Three equal pulleys take a flail mower's power from the engine belt to the rotor. Datum: the spacer face that the pulley sits against, z outward.

Needs:
- Belt: ten ribs, PK profile, 3.56 mm pitch, 125 mm datum diameter, centred at z 30.
- Shaft: 25 mm, ending at z 39, with an 8 × 7 × 32 key and an M10 thread in its end. The end screw's head and its 44 mm washer stand 10.4 mm high together.
- Fixed housings and bolt heads reach z 5 from 36 mm radius outward.
- A guard's inner face is at z 55.
- Torque 56 N m at 2,880 rpm, with shocks when knives hit wood.
- Dust and damp. It comes off for belt and bearing changes.
- 600 a year.

The housings dictate the section. The rim has to start beyond z 5, so the hub stands out 8 mm behind it and the 44 mm rim runs from z 8 to 52. Ten ribs take 35.6 mm, which leaves 4 mm at each side, and the guard is 3 mm away.

The hub ends at z 40, 1 mm past the shaft, so the washer clamps the hub. That end lies 12 mm inside the rim, and hides the 10.4 mm of screw and washer.

Cast iron suits the grooves and damps shocks. At 600 a year a sand casting costs little tooling and saves turning away the pocket between hub and rim. The pocket has 4° of draft, 5 mm fillets and a 12 mm web. Bore, faces and grooves are turned, and the keyway broached.

The key carries 56 N m / 12.5 mm = 4.5 kN on about 24 × 3 mm, 62 MPa. The rim runs at 19 m/s.

The part in build123d (millimetres):

```python
"""Pulley."""

from math import acos, radians, sin, tan
from build123d import *

KEY_W = 8
KEY_RISE = 3.3
CAST_DRAFT, CAST_FILLET = 4, 5
SHAFT_BEARING = (25, 52, 18)
PULLEY_D = 125
PULLEY_W = 44
PULLEY_HUB_D = 50
PULLEY_HUB_L = 40
PULLEY_NOSE = 8
PULLEY_RECESS_D = 98
PULLEY_WEB = 12
PK = dict(width=3.2, above=0, below=3.4, pitch=3.56, angle=40, ribs=10, rib=2.4, back=3)


def outline_face(points):
    """A face through corners (u, v) or (u, v, radius)."""
    ends, edges = [], []
    for before, here, after in zip([points[-1], *points], points, [*points[1:], points[0]]):
        p = Vector(*here[:2])
        if len(here) == 2:
            ends.append((p, p))
            continue
        a, b = (Vector(*before[:2]) - p).normalized(), (Vector(*after[:2]) - p).normalized()
        half, r = acos(a.dot(b)) / 2, here[2]
        ends.append((p + a * (r / tan(half)), p + b * (r / tan(half))))
        edges.append(Edge.make_three_point_arc(ends[-1][0], p + (a + b).normalized() * (r / sin(half) - r), ends[-1][1]))
    edges += [Edge.make_line(a[1], b[0]) for a, b in zip(ends, [*ends[1:], ends[0]]) if (a[1] - b[0]).length > 1e-6]
    return Face(Wire(edges))


class Outline(BaseSketchObject):
    """A polygon; a corner with a third number is rounded by that radius."""

    def __init__(self, *points, mode=Mode.ADD):
        super().__init__(outline_face(points), mode=mode)


def block(x, y, z, mode=Mode.ADD):
    """A box between two limits on each axis, in the open part."""
    with Locations((min(x), min(y), min(z))):
        Box(*(abs(b - a) for a, b in (x, y, z)), align=Align.MIN, mode=mode)


def vee_groove(datum_d, z, belt):
    """The half section of one V-groove about z, from its upper lip to its lower."""
    slope, r = tan(radians(belt["angle"] / 2)), datum_d / 2
    lip, floor = belt["width"] / 2 + belt["above"] * slope, belt["width"] / 2 - belt["below"] * slope
    return [(r + belt["above"], z + lip), (r - belt["below"], z + floor), (r - belt["below"], z - floor), (r + belt["above"], z - lip)]


def rib_places(middle):
    """Where the ribs of a PK belt lie about its middle, from the highest down."""
    return [middle + ((PK["ribs"] - 1) / 2 - k) * PK["pitch"] for k in range(PK["ribs"])]


def keyway(bore, length, width=KEY_W, rise=KEY_RISE):
    """A keyway on the +x side of a bore of the open part."""
    block((0, bore / 2 + rise), (-width / 2, width / 2), (0, length), Mode.SUBTRACT)


PULLEY_L, PULLEY_R = PULLEY_NOSE + PULLEY_W, PULLEY_D / 2
PULLEY_GROOVES = rib_places(PULLEY_NOSE + PULLEY_W / 2)


def pulley_pocket(stock=0):
    """The cast pocket between hub and rim, from the hub's end to the rim's, each with that much stock."""
    slope, web = tan(radians(CAST_DRAFT)), PULLEY_NOSE + PULLEY_WEB
    hub = lambda z: (PULLEY_HUB_D / 2 + (PULLEY_HUB_L - z) * slope, z)
    rim = lambda z: (PULLEY_RECESS_D / 2 - (PULLEY_L - z) * slope, z)
    return [hub(PULLEY_HUB_L + stock), (*hub(web), CAST_FILLET), (*rim(web), CAST_FILLET), rim(PULLEY_L + stock)]


bore = SHAFT_BEARING[0] / 2
with BuildPart() as part:
    with BuildSketch(Plane.XZ):
        Outline((bore, PULLEY_HUB_L), *pulley_pocket(), (PULLEY_R, PULLEY_L),
                *[p for z in PULLEY_GROOVES for p in vee_groove(PULLEY_D, z, PK)],
                (PULLEY_R, PULLEY_NOSE), (PULLEY_HUB_D / 2, PULLEY_NOSE), (PULLEY_HUB_D / 2, 0), (bore + 1, 0), (bore, 1))
    revolve(axis=Axis.Z)
    keyway(2 * bore, PULLEY_L)

result = part.part
```
